- Takes up the play in a hand-set dovetail slide that carries a telescope's arm, and locks it once balanced.
- It fills the space between the dovetail's flank, at 60° to the way's floor, and the way's upright wall. That space is 11.7 mm wide at the floor and 19.8 mm at the top, 14 mm up.
- The dovetail is 380 mm long.
- Three M8 screws come through the wall, 7 mm above the floor, at mid-length and 140 mm either side.
- Travel is ±25 mm, a few times a year. Both sliding faces are hard anodised aluminium.
- When the altitude axis hits its end stop, up to 2 kN at 118 mm radius tries to roll the 200 mm wide dovetail out: 1,180 N of lift at one edge.
- The gib must not creep along with the dovetail.
- Yearly need: 60.

Brass slides on hard anodising without galling, and the shape is a constant section, so I saw it from bevelled strip. It is 13.8 mm high, 10.7 mm wide at the floor and 18.6 mm at the top. That leaves 1 mm to the wall for the screws to push across, and 0.2 mm under the way's top.

A lift of 1,180 N on a 60° flank needs 2,360 N square to it, of which 2,040 N goes sideways into the screws, or about 680 N each. That is far below what an M8 gives by hand.

Each screw tip enters a flat dimple, 8.5 mm across and 2 mm deep. The dimples stop the gib from travelling with the dovetail. Its full 380 mm length backs the whole flank at mid-travel, and all but 25 mm of it at either end.

CAD program (build123d, mm):

```python
"""Gib, drawn where it stands in the slide: the way's floor is at z = 27, and y = 0 is the dovetail's centreline."""

import math
from build123d import *

SPINDLE_TOP = 2
SLIDE = (432, 356, 39)
WAY_HALF, WAY_DEPTH, WAY_WALL, WAY_L, WAY_PLAY = 100, 14, 112, 380, 0.5  # 60 degree dovetail
GIB_SCREW_X, GIB_DIMPLE = (-140, 0, 140), 2
HIGH = (Align.CENTER, Align.CENTER, Align.MAX)
FLANK = math.tan(math.radians(30))


def facing(point, way):
    return Plane(point, z_dir=way).location


def deeper(spots, depth):
    return [spot * Pos(0, 0, -depth) for spot in spots]


def holes(spots, d, depth, clear=0.5):
    with Locations(*deeper(spots, -clear)):
        Cylinder(d / 2, depth + clear, align=HIGH, mode=Mode.SUBTRACT)


def corner(point):
    return min(vertices(), key=lambda v: math.hypot(v.X - point[0], v.Y - point[1]))


def outline(*points):
    """A polygon in the open sketch; a third number chamfers that corner."""
    Polygon(*[p[:2] for p in points], align=None)
    for p in points:
        if len(p) > 2:
            chamfer(corner(p), p[2])


SLIDE_TOP = SPINDLE_TOP + SLIDE[2]
WAY_FLOOR = SLIDE_TOP - WAY_DEPTH
GIB_SCREW_Z = WAY_FLOOR + WAY_DEPTH / 2


def way_half(z):
    return WAY_HALF - (z - WAY_FLOOR - WAY_PLAY) * FLANK


with BuildPart() as part:
    with BuildSketch(Plane.YZ):
        outline((way_half(WAY_FLOOR) + 0.04, WAY_FLOOR), (WAY_WALL - 1, WAY_FLOOR), (WAY_WALL - 1, SLIDE_TOP - 0.2), (way_half(SLIDE_TOP - 0.2) + 0.04, SLIDE_TOP - 0.2))
    extrude(amount=WAY_L / 2, both=True)
    holes([facing((x, WAY_WALL - 1, GIB_SCREW_Z), (0, 1, 0)) for x in GIB_SCREW_X], 8.5, GIB_DIMPLE)  # the screws' tips press here and keep it in place

result = part.part
```
